A welding robot does its set-up runs on a wheeled steel stand. This upright joins the stand's foot plate to the deck plate that the robot is bolted to.

- The foot's top face is 129.05 mm above the floor, and the deck's underside 450.95 mm. Both plates are 19 mm steel with a Ø120 hole in the middle, which stays open.
- The deck is 356 mm square, with four M16 threads through it on a 300 mm square. Keep clear of them.
- Four steel ribs on the diagonals will be cut to fit the upright's outside and welded to it.
- Load: 180 kg from above, 1200 N m of bending and 1030 N m of twist.
- The top may tilt by 0.1 mm per metre at most, without counting on the ribs.
- Dry workshop; 300 a year.

Tilt decides this piece, not strength. I take a round S235 tube, Ø254 with a 6.35 mm wall, sawn square to 321.9 mm, the distance between the plates.

Its second moment of area is 3.8 × 10⁷ mm⁴. The top then tilts by 1.2 × 10⁶ × 322 / (210 000 × 3.8 × 10⁷) = 0.05 mm per metre, half of what is allowed. A tube of half the diameter with the same wall would be nearly nine times softer and fail. Bending stress is only 4 N/mm².

A closed round section also takes the twist and leaves the plates' holes open. The M16 threads lie 212 mm from the middle and the tube's outside at 127 mm, so they stay clear, and there is 51 mm of deck beyond the tube for the weld. Both ends are plain saw cuts, and S235 welds without preheating at this wall.

CAD program (FreeCAD, mm):

```python
"""Stand column. Its lower end is z = 0, on the foot's top face, COLUMN_Z above the floor."""

import FreeCAD as App
import Part
from FreeCAD import Vector

DECK_Z = 470                      # floor to the robot's mounting face
CASTER_H = 110
PLATE_T = 19.05
COLUMN_D, COLUMN_WALL = 254, 6.35
COLUMN_Z = CASTER_H + PLATE_T
COLUMN_H = DECK_Z - PLATE_T - COLUMN_Z


def sleeve(inside, outside, z0, z1):
    """A tube, or a plain cylinder, by its diameters."""
    base = Vector(0, 0, z0)
    body = Part.makeCylinder(outside / 2, z1 - z0, base)
    if inside > 0:
        body = body.cut(Part.makeCylinder(inside / 2, z1 - z0, base))
    return body


column = sleeve(COLUMN_D - 2 * COLUMN_WALL, COLUMN_D, 0, COLUMN_H)

result = column
Part.show(result)
```
